This cover closes the greased gears at one end of a toy car's axle, carries the outer bearing of the wheel shaft and holds a link's and a shock's eye on their posts. From the wheel axis, x toward the body, y down and z outward, the housing meets it at z = 30.6 with an outline of 12.8 mm radius round the axis and round (22.7, 2.4), 10.8 round (15.0, 8.0) and 10.7 round (11.9, -2.1); 2 mm gear pins end at z = 48 on (15.0, 8.0) and (11.9, -2.1), and the last gear reaches z = 44.9. A hexagonal bush, 7.6 mm over flats and 8.6 long, starts at z = 45; 9 mm eyes on 4 mm posts sit at (40.5, 8.5) and (22.5, -19.5), z = 33.1, a third screw post at (-16, 0), and the turning wheel drive begins at z = 55.3. A landing may press the bush with 970 N; 400,000 a year.

The bush takes the hardest load, so it sits deep in a snout of 12.4 mm that ends at z = 55, just short of the turning wheel drive. At the snout's root 970 N gives about 970 x 2.7 / 153 = 17 MPa, and four ribs spread it into the 1.6 mm roof. A hexagonal seat keeps the bush from turning, and the snout's end keeps it from leaving.

Blind bores of 2.1 mm hold the outer ends of the gear pins, so each pin is carried at both ends. One stands on a boss that reaches in to z = 40.4.

Three ears carry the screws. Two of them have round cups of 9.24 mm that close over the eyes, so the screws that shut the gears also hold link and shock. The cover is moulded in ABS, with its parting where the ears begin; all seats open inward and come off a straight core.

The model, in build123d:

```python
"""Gear cover mirrored."""

from math import acos, atan2, cos, degrees, dist, radians, sin, tan
from build123d import *

CUT = Mode.SUBTRACT
WALL, DRAFT, BORE_DRAFT = 1.6, 1, 0.6  # mouldings
PILOT = 1.8
PLAY = 0.1
SMALL_CLEAR = 2.2
PIN_D = 2
MODULE = 0.5
MOTOR_MESH, MIDDLE_MESH, LAST_MESH = (9, 29), (10, 32), (12, 36)  # teeth of each pinion and of the wheel that it drives
MESH_PLAY = 0.05  # contact ratios 1.3 to 1.4, and still 1.0 with all play in pins and bores against them
MESH_ANGLES = 10, -73, 36  # from the output shaft to the second gear, the first gear and the motor
MOTOR_Z = 29
BULKHEAD_Z = MOTOR_Z + WALL
GEAR_W = 3
GEAR_GAP = 0.7
FIRST_Z = 33
SECOND_Z = FIRST_Z + GEAR_W + GEAR_GAP
OUTPUT_Z = SECOND_Z + GEAR_W + GEAR_GAP
OUTPUT_W, GEAR_BORE = 4, PIN_D + PLAY
COVER_Z = OUTPUT_Z + OUTPUT_W + 0.6
SNOUT_Z, SNOUT_D, SNOUT_END = 55, 12.4, 1.4
GEAR_PIN_Z, GEAR_PIN_L = 30, 18
SHAFT_D = 5
OUTER_BUSH_AF, OUTER_BUSH_L = 7.6, SNOUT_Z - SNOUT_END - COVER_Z
CASE_R, SUMP_R = 12.8, 10.8
COVER_SCREW = (-16, 0)
LINK_EYE = (40.5, -8.5)
SHOCK_EYE = (22.5, 19.5)
EYE_D = 9
POST_D = 4
BALL_PLAY = 0.12
CHEEK_R, CHEEK_GAP, CHEEK_T, POST_TOP = 4.9, 2.5, 3.1, 4.4
EYE_Y = BULKHEAD_Z + CHEEK_GAP
CHEEK_Y = EYE_Y + CHEEK_GAP + CHEEK_T


def polar(r, angle, about=(0, 0)):
    return about[0] + r * cos(radians(angle)), about[1] + r * sin(radians(angle))


SECOND_AXIS = polar(MODULE * sum(LAST_MESH) / 2 + MESH_PLAY, MESH_ANGLES[0])
FIRST_AXIS = polar(MODULE * sum(MIDDLE_MESH) / 2 + MESH_PLAY, MESH_ANGLES[1], SECOND_AXIS)
MOTOR_AXIS = polar(MODULE * sum(MOTOR_MESH) / 2 + MESH_PLAY, MESH_ANGLES[2], FIRST_AXIS)


def disc(d, at=(0, 0)):
    with BuildSketch() as s:
        with Locations(at):
            Circle(d / 2)
    return s.sketch


def shape(points, r=0):
    area = sum(a[0] * b[1] - a[1] * b[0] for a, b in zip(points, [*points[1:], points[0]]))
    with BuildSketch() as s:
        Polygon(*(points if area > 0 else points[::-1]), align=None)
        if r:
            fillet(s.vertices(), r)
    return s.sketch


def plate(x0, x1, y0, y1, r=0):
    return shape([(x0, y0), (x1, y0), (x1, y1), (x0, y1)], r)


def belt(*circles):
    """The outline stretched counter-clockwise round circles (x, y, r); r = 0 is a corner."""
    spans = list(zip(circles, [*circles[1:], circles[0]]))
    ways = [degrees(atan2(b[1] - a[1], b[0] - a[0]) - acos((a[2] - b[2]) / dist(a[:2], b[:2]))) for a, b in spans]
    with BuildSketch() as s:
        with BuildLine():
            for (a, b), way, before in zip(spans, ways, [ways[-1], *ways]):
                if a[2]:
                    ThreePointArc(*(polar(a[2], w, a) for w in (before, before + (way - before) % 360 / 2, way)))
                Line(polar(a[2], way, a), polar(b[2], way, b))
        make_face()
    return s.sketch


def drafted(outline, z0, z1, draft=DRAFT):
    """The outline at z0, extruded to z1 and narrowing on its way."""
    with BuildPart() as p:
        extrude(outline, abs(z1 - z0), dir=(0, 0, 1), taper=draft)
        if z1 < z0:
            mirror(about=Plane.XY, mode=Mode.REPLACE)
    return Pos(0, 0, z0) * p.part


def straight(outline, z0, z1):
    return drafted(outline, z0, z1, 0)


def barrel(outline, z0, parting, z1):
    """Drafted both ways from the parting."""
    return drafted(outline, parting, z0) + drafted(outline, parting, z1)


def lofted(*levels):
    """Straight walls from one (outline, z) to the next."""
    with BuildPart() as p:
        loft([Pos(0, 0, z) * outline for outline, z in levels], ruled=True)
    return p.part


def turned(*profile):
    """A profile of (r, z) revolved about z; a pair of points is an arc through the first to the second."""
    with BuildPart() as p:
        with BuildSketch(Plane.XZ):
            with BuildLine():
                here = profile[0]
                for step in (*profile[1:], profile[0]):
                    arc = isinstance(step[0], tuple)
                    ThreePointArc(here, *step) if arc else Line(here, step)
                    here = step[1] if arc else step
            make_face()
        revolve(axis=Axis.Z)
    return p.part


def ball(d, at=(0, 0, 0)):
    return Pos(at) * Solid.make_sphere(d / 2)


def pilot(at, z0, z1, d=PILOT, land=3):
    """A cored hole with a lead-in at z0, drafted down to a land of its true size at z1."""
    way, run = 1 if z1 > z0 else -1, abs(z1 - z0) - 0.3 - land
    mouth = d / 2 + run * tan(radians(BORE_DRAFT)) if run > 0.5 else d / 2
    neck = [(d / 2, z1 - land * way)] if run > 0.5 else []
    return Pos(*at) * turned((0, z0), (mouth + 0.2, z0), (mouth, z0 + 0.3 * way), *neck, (d / 2, z1), (0, z1))


def hexagon(across_flats):
    return shape([polar(across_flats / 2 / cos(radians(30)), 60 * k) for k in range(6)])


def bush_seat(across_flats, shaft_d, mouth, floor, wall_z):
    """Features of a seat for a bush, with a clear hole from its floor through to wall_z."""
    add(drafted(hexagon(across_flats + PLAY), mouth, floor, BORE_DRAFT), mode=CUT)
    add(lofted((hexagon(across_flats), mouth + (0.4 if floor > mouth else -0.4)), (hexagon(across_flats + 0.5), mouth)), mode=CUT)
    add(drafted(disc(shaft_d + 0.7), floor, wall_z), mode=CUT)


def case_outline(inset=0):
    return belt((0, 0, CASE_R - inset), (*FIRST_AXIS, SUMP_R - inset), (*MOTOR_AXIS, CASE_R - inset), (*SECOND_AXIS, SUMP_R - 0.1 - inset))


def ear_outlines():
    """The ears of the lower link, the shock and the cover's third screw."""
    return [belt((*LINK_EYE, CHEEK_R), (31, 2, 1), (25, -11.5, 1)), belt((*SHOCK_EYE, CHEEK_R), (17.5, 10.6, 1), (28, 7.8, 1)),
            belt((*COVER_SCREW, 3), (-10.5, -4, 1), (-10.5, 4, 1))]


def pivot_cup(pivot):
    """Features of an outer cheek, which the screw draws onto the post."""
    add(pivot * ball(EYE_D + 2 * BALL_PLAY), mode=CUT)
    add(pivot * straight(disc(POST_D + 0.1), 0, POST_TOP), mode=CUT)
    add(pivot * straight(disc(SMALL_CLEAR), 0, 8), mode=CUT)


hand = -1

ears, top, foot = EYE_Y + CHEEK_GAP, COVER_Z + WALL, SNOUT_D / 2 - 1
with BuildPart() as p:
    add(barrel(case_outline(-0.1), BULKHEAD_Z, ears, top))
    fillet(p.edges().group_by(Axis.Z)[-1], 2)
    for ear in ear_outlines():
        add(drafted(ear, ears, CHEEK_Y))
    add(drafted(case_outline(WALL), BULKHEAD_Z, COVER_Z), mode=CUT)
    add(drafted(disc(SNOUT_D), top, SNOUT_Z, 2))
    with PolarLocations(0, 4, start_angle=45):
        add(lofted((plate(foot, 10.2, -0.7, 0.7), top), (plate(foot, foot + 1.1, -0.5, 0.5), SNOUT_Z - 2)))
    add(drafted(disc(4.6, FIRST_AXIS), COVER_Z, OUTPUT_Z))
    for axis, mouth in ((FIRST_AXIS, OUTPUT_Z), (SECOND_AXIS, COVER_Z)):
        add(drafted(disc(5, axis), top, GEAR_PIN_Z + GEAR_PIN_L + 1.4, 10))
        add(pilot(axis, mouth, GEAR_PIN_Z + GEAR_PIN_L + 0.2, GEAR_BORE), mode=CUT)
    bush_seat(OUTER_BUSH_AF, SHAFT_D, COVER_Z, COVER_Z + OUTER_BUSH_L, SNOUT_Z)
    for eye in (LINK_EYE, SHOCK_EYE):
        pivot_cup(Pos(*eye, EYE_Y))
    add(straight(disc(SMALL_CLEAR, COVER_SCREW), ears, CHEEK_Y), mode=CUT)
    if hand < 0:
        mirror(about=Plane.XZ, mode=Mode.REPLACE)

result = p.part
```
